Trolleys roll into the left bay of a robot cell until they meet a stop. This member lies across the back of the bay and carries that stop.

- It spans 1,180 mm, from the inner face of the left wall's bottom rail to the side of a divider's sill.
- The left rail has a level T-slot, 8 mm wide, 120 mm above the floor. Access holes through it lie 20 mm to either side of this member's centre line.
- At the right end, a corner block ties it to the sill from above with one M6 screw, 40 mm from the end and 20 mm in front of the centre line.
- The stop sits on top, 1,030 mm from the left end, on two M6 screws 90 mm apart. They are also 20 mm in front of the centre line.
- A trolley pushes the stop toward the rear with 300 N.
- 12 a year are needed.

Everything on top is held by M6 screws on one line, 20 mm in front of the centre. A 40 x 80 mm T-slot profile laid flat has a slot exactly there, so stop and corner block need no drilled holes and can be shifted along it. It is stock 6063-T6, sawn to 1,180 mm.

Lying flat, it has its 80 mm depth in the direction of the push. The bending moment is 300 x 1.03 x 0.15 / 1.18 = 39 N m. The low side also keeps the member only 40 mm high under the trolley.

The two cores at the left end lie 40 mm apart, in line with the access holes. They are tapped M8, 27 mm deep, for connectors whose heads sit in the wall rail's slot. The right end stays plain, because the corner block holds it.

CAD program (FreeCAD, mm):

```python
"""Cross rail. z runs along it from its left end; as installed, x points up and y to the front."""

import FreeCAD as App
import Part
from FreeCAD import Vector

Z = Vector(0, 0, 1)
BOTH = (-1, 1)

TAP_DRILL = {3: 2.5, 4: 3.3, 5: 4.2, 6: 5.0, 8: 6.8, 10: 8.5, 16: 14.5}
WIDTH = 2560
CELL = 40
RAIL_W = 80
SLOT_W, SLOT_LIP, SLOT_ROOM, SLOT_DEPTH, SLOT_WEB = 8.4, 4, 18, 12, 2.5
MIDDLE = WIDTH / 2
CONNECTOR_THREAD = 27


def prism(points, length):
    corners = [Vector(x, y, 0) for x, y in points]
    return Part.Face(Part.makePolygon(corners + corners[:1])).extrude(Z * length)


def profile(w, h, length, cores):
    """T-slots on the grid, an M8 core behind each, and voids between the webs."""
    mouth, room, floor, boss = SLOT_W / 2, SLOT_ROOM / 2, SLOT_ROOM / 4, 7.5
    body = Part.makeBox(w, h, length, Vector(-w / 2, -h / 2, 0))
    body = body.makeFillet(4, [e for e in body.Edges if e.BoundBox.ZLength > length / 2])

    slot = [(mouth + 0.6, 0), (mouth, 0.6), (mouth, SLOT_LIP), (room, SLOT_LIP), (room, SLOT_DEPTH - floor), (floor, SLOT_DEPTH)]
    slot = prism(slot + [(-u, v) for u, v in slot[::-1]], length)
    xs, ys = [0], [-CELL / 2, CELL / 2]
    cuts = []
    for turn, us, depth in ((0, xs, h), (90, ys, w), (180, xs, h), (270, ys, w)):
        for u in us:
            cuts.append(slot.translated(Vector(u, -depth / 2, 0)).rotated(Vector(0, 0, 0), Z, turn))

    # square voids in the corners
    web = room + SLOT_WEB
    side = CELL / 2 - SLOT_LIP - web
    for sx in BOTH:
        for sy in BOTH:
            x = sx * (w / 2 - SLOT_LIP - side / 2)
            y = sy * (h / 2 - SLOT_LIP - side / 2)
            cuts.append(Part.makeBox(side, side, length, Vector(x - side / 2, y - side / 2, 0)))

    # void between the two cores
    upper = [(w / 2 - SLOT_LIP, CELL / 2 - web), (web, CELL / 2 - web), (boss, CELL / 2 - boss)]
    upper += [(-x, y) for x, y in upper[::-1]]
    cuts.append(prism(upper + [(x, -y) for x, y in upper[::-1]], length))

    for x, y in cores:
        cuts.append(Part.makeCylinder(TAP_DRILL[8] / 2, length, Vector(x, y, 0)))
    return body.cut(cuts)


PAIR_CORES = [(0, side * CELL / 2) for side in BOTH]
w = CELL
h = RAIL_W
length = MIDDLE - CELL / 2 - RAIL_W
start = PAIR_CORES

bar = profile(w, h, length, PAIR_CORES)
bar = bar.cut([Part.makeCylinder(8 / 2, CONNECTOR_THREAD, Vector(x, y, 0)) for x, y in start])

result = bar
Part.show(result)
```
